- Carries a robot thumb's tip and is bent through 69° by a push rod.
- Datum: its lower pivot along x at y = z = 0. z points to the tip, +y to the gripping side.
- Lower pivot: a 3 mm journal from each side, reaching in to x = ±4.6, between ears 19.2 mm apart.
- Drive: the push rod's fork has a 3.1 mm gap. Its pin runs in a hardened slot bush, 3.4 mm wide and 3 mm thick, its slot's end centres 6.9 and 8.6 mm from the pivot towards (y -7, z -4.8). Up to 377 N across the slot.
- Tip: 2 mm pin at (0, 35), between cheeks 15.2 mm apart.
- A 2 mm thick coupling link crosses inside, with the thumb straight from (6, -2.1) to (-6.2, 32). Its spring hooks on a 2 mm pin at (-5.8, 8). Its lower end hangs on a 2 mm pin that is fixed in the ears and runs right across. The link's sides must clear this pin, which stands at (4.1, 4.9) at full bend.
- The lead of the tip's sensor, four AWG36 wires, also runs inside and passes beside the lever.
- A cover closes the gripping side, z = 10 to 27.5, on a rim at y = 4. An M1.6 x 4 cap screw from each side at (1.9, 19) holds it by tapped lugs that fit between the link's sides.
- Dry indoor use, 400 a year.

The coupling link and the sensor's lead need a way through, so the link is a channel: 19 mm wide outside, 12 mm inside, with 3.5 mm sides and a 1.2 mm back. It is open to the gripping side, where the cutter enters and the cover closes it.

A barrel of 3.7 mm radius runs across the lower pivot. From its middle grows a 3 mm thick lever that enters the push rod's fork. With the pin 8.5 mm out, the lever's root, 9.8 mm deep, bends at 377 × 4.8 / (3 × 9.8² / 6) = 38 MPa, which suits 7075-T6.

Aluminium would wear under a sliding pin. The lever therefore has a pocket 3.5 mm wide, in which the hardened bush is bonded. The pocket makes the lever weaker there than at its root. At 6.9 mm from the pivot, the side that the pin pushes to bend the thumb is 2.9 mm deep. Alone it bends at 377 × 1.6 / (3 × 2.9² / 6) = 143 MPa, still well under the alloy's yield of about 500 MPa. The other side is only 0.9 mm deep. Alone it would bend at 377 × 1.6 / (3 × 0.9² / 6) = 1490 MPa under a pull that opens the thumb, three times the yield. It therefore rests on the bush and its bond as well: while they fill the pocket, the thin wall can't bend freely but runs round the bush's end as a strap, 0.85 mm thick, to the deeper side. Where it meets that side it leans 51° from the pull, so it is stretched at 377 / cos 51° / (3 × 0.85) = 235 MPa, which the alloy stands. Round a loose bush the wall would bend, so the bond must fill the gap all round.

At the far end the link narrows to 15 mm and turns between the tip's cheeks with 0.1 mm on each side. The link is milled from bar and its pivots are reamed across.

The part in build123d (millimetres):

```python
"""Thumb middle link."""

import math
from build123d import *

RUNNING = 0.05
PRESS = 2
RUN = PRESS + RUNNING
PLAY = 0.1
BOND = 0.05
CLEARANCE = {1.6: 1.8, 2: 2.2, 2.5: 2.7, 3: 3.4}
CORNER = 5.5
CHANNEL = 4.7
CLEVIS = 3.1
THUMB_MIDDLE_RANGE = 69.3
THUMB_MIDDLE = 35
MIDDLE_ARM = 7
THUMB_HALF = 9.5
THUMB_BACK = -9
THUMB_RIM = 4
THUMB_FORK = 7.6
BARREL = 3.7
THUMB_SPRING_PIN = (-5.8, 8)
CHEEK_FACE = 8.6
X, Y, Z = Vector(1, 0, 0), Vector(0, 1, 0), Vector(0, 0, 1)
CUT, KEEP = Mode.SUBTRACT, Mode.INTERSECT


def plus(p, q):
    return (p[0] + q[0], p[1] + q[1])


def minus(p, q):
    return (p[0] - q[0], p[1] - q[1])


def toward(p, q, length):
    return plus(p, [v * length / math.dist(p, q) for v in minus(q, p)])


def tan(degrees):
    return math.tan(math.radians(degrees))


MIDDLE_TRAVEL = MIDDLE_ARM * tan(THUMB_MIDDLE_RANGE / 2)


def outline(*corners):
    """A polygon; a corner with a third number is rounded to that radius."""
    points = [c[:2] for c in corners]
    if sum(a[0] * b[1] - a[1] * b[0] for a, b in zip(points, points[1:] + points[:1])) < 0:
        points.reverse()
    with BuildSketch() as sketch:
        Polygon(*points, align=None)
        for u, v, radius in (c for c in corners if len(c) == 3):
            fillet(sketch.vertices().sort_by_distance((u, v, 0))[0], radius)
    return sketch.sketch


def panel(u0, u1, v0, v1, radius=0):
    return outline(*[(*p, radius) if radius else p for p in ((u0, v0), (u1, v0), (u1, v1), (u0, v1))])


def disc(at, radius):
    with BuildSketch() as sketch:
        with Locations(tuple(at)):
            Circle(radius)
    return sketch.sketch


def lever(*eyes):
    """The taut outline round eyes (u, v, radius), given in turn."""
    eyes = list(eyes)
    if sum(a[0] * b[1] - a[1] * b[0] for a, b in zip(eyes, eyes[1:] + eyes[:1])) < 0:
        eyes.reverse()
    flanks = []
    for a, b in zip(eyes, eyes[1:] + eyes[:1]):
        out = math.atan2(b[1] - a[1], b[0] - a[0]) - math.acos((a[2] - b[2]) / math.dist(a[:2], b[:2]))
        flanks.append([(e[0] + e[2] * math.cos(out), e[1] + e[2] * math.sin(out)) for e in (a, b)])
    with BuildSketch() as sketch:
        with BuildLine():
            for flank, following in zip(flanks, flanks[1:] + flanks[:1]):
                TangentArc(flank[1], following[0], tangent=Line(*flank) % 1)
        make_face()
    return sketch.sketch


def slot(a, b, width):
    return lever((*a, width / 2), (*b, width / 2))


def merged(*shapes, less=()):
    with BuildSketch() as sketch:
        for shape in shapes:
            add(shape)
        for shape in less:
            add(shape, mode=CUT)
    return sketch.sketch


def across(sketch, x0, x1, mode=Mode.ADD):
    """Extrudes a sketch in (y, z) from x0 to x1."""
    return extrude(Plane.YZ.offset(min(x0, x1)) * sketch, abs(x1 - x0), dir=X, mode=mode)


def through(sketch, y0, y1, mode=Mode.ADD):
    """Extrudes a sketch in (x, z) from y0 to y1."""
    return extrude(Plane.XZ.offset(-min(y0, y1)) * sketch, abs(y1 - y0), dir=Y, mode=mode)


def upward(sketch, z0, z1, mode=Mode.ADD):
    """Extrudes a sketch in (x, y) from z0 to z1."""
    return extrude(Plane.XY.offset(min(z0, z1)) * sketch, abs(z1 - z0), dir=Z, mode=mode)


HOLES = []  # the hole table: kind, mouth, direction, diameter, depth


def hole(kind, at, way, d, depth):
    """A hole that is made by "drill", "ream", "tap", "flat" (a flat-bottomed drill), "bore" or "sink" (90 degrees)."""
    HOLES.append((kind, tuple(at), tuple(way), d, depth))
    plane = Plane(at, z_dir=way)
    add(Solid.make_cone(d / 2, d / 2 - depth, depth, plane) if kind == "sink" else Solid.make_cylinder(d / 2, depth, plane), mode=CUT)


def pin_hole(at, d, half):
    """A reamed hole right across a link."""
    hole("ream", (half, *at), -X, d, 2 * half)


def link_section(half, back, face):
    return outline((-half, back, CORNER), (half, back, CORNER), (half, face), (-half, face))


def yoke_slot(pivot, arm, travel, way):
    """The ends of the radial slot in which a thumb drive's pin works its lever."""
    return [toward(pivot, plus(pivot, way), r) for r in (arm - PLAY, math.hypot(arm, travel) + PLAY)]


MIDDLE_YOKE = yoke_slot((0, 0), MIDDLE_ARM, MIDDLE_TRAVEL, (-MIDDLE_ARM, -MIDDLE_TRAVEL))
BLADE, BASE_PIN = CLEVIS / 2 - BOND, 3
YOKE_BUSH = 3.4
YOKE_EYE = 2.6


def side_screw_holes(at, inside=CHEEK_FACE, land=1.2):
    for side in (1, -1):
        hole("flat", (side * (inside + 5), *at), X * -side, 3.2, 5 - land)
        hole("drill", (side * (inside + 5), *at), X * -side, CLEARANCE[1.6], 5)


THUMB_CHANNEL = 6
THUMB_LID = (10, 27.5)
LID_SCREW = (1.9, 19)

top = (0, THUMB_MIDDLE)
with BuildPart() as link:
    upward(link_section(THUMB_HALF, THUMB_BACK, 12), -10, 50)
    wall = outline((-10, 3), (-4.4, 3), (-3, 1.2), (0, 0), (1.6, 3), (1.6, 6.4, 1.6), (THUMB_RIM, 8.6), (THUMB_RIM, THUMB_LID[1]), (-10, THUMB_MIDDLE - 5.7))
    across(merged(wall, disc((0, 0), BARREL)), -THUMB_HALF, THUMB_HALF, KEEP)
    across(merged(lever((*top, 4.1), (2.2, THUMB_MIDDLE - 1.6, 4.8)), panel(-3, THUMB_RIM, 26, THUMB_MIDDLE - 2)), PLAY - THUMB_FORK, THUMB_FORK - PLAY)
    through(panel(-THUMB_CHANNEL, THUMB_CHANNEL, BARREL + 0.3, 26, 1.6), THUMB_BACK + 1.2, 20, CUT)
    through(panel(-CHANNEL, CHANNEL, 20, 60), THUMB_BACK + 1.2, 20, CUT)
    for side in (1, -1):  # the drive's fork and the sensor's lead pass beside the lever
        upward(panel(*sorted((side * BLADE, side * THUMB_CHANNEL)), THUMB_BACK + 1.3, -BARREL - PLAY, 1.7), 0, 7, CUT)
    across(lever((*MIDDLE_YOKE[1], YOKE_EYE), (0, 0, 3), (-6, 2.5, 1.5)), -BLADE, BLADE)
    across(slot(*MIDDLE_YOKE, YOKE_BUSH + 2 * BOND), -5, 5, CUT)
    pin_hole((0, 0), BASE_PIN, THUMB_HALF)
    pin_hole(top, RUN, THUMB_FORK)
    pin_hole(THUMB_SPRING_PIN, PRESS, THUMB_HALF)
    side_screw_holes(LID_SCREW, THUMB_CHANNEL, 1.7)

result = link.part
```
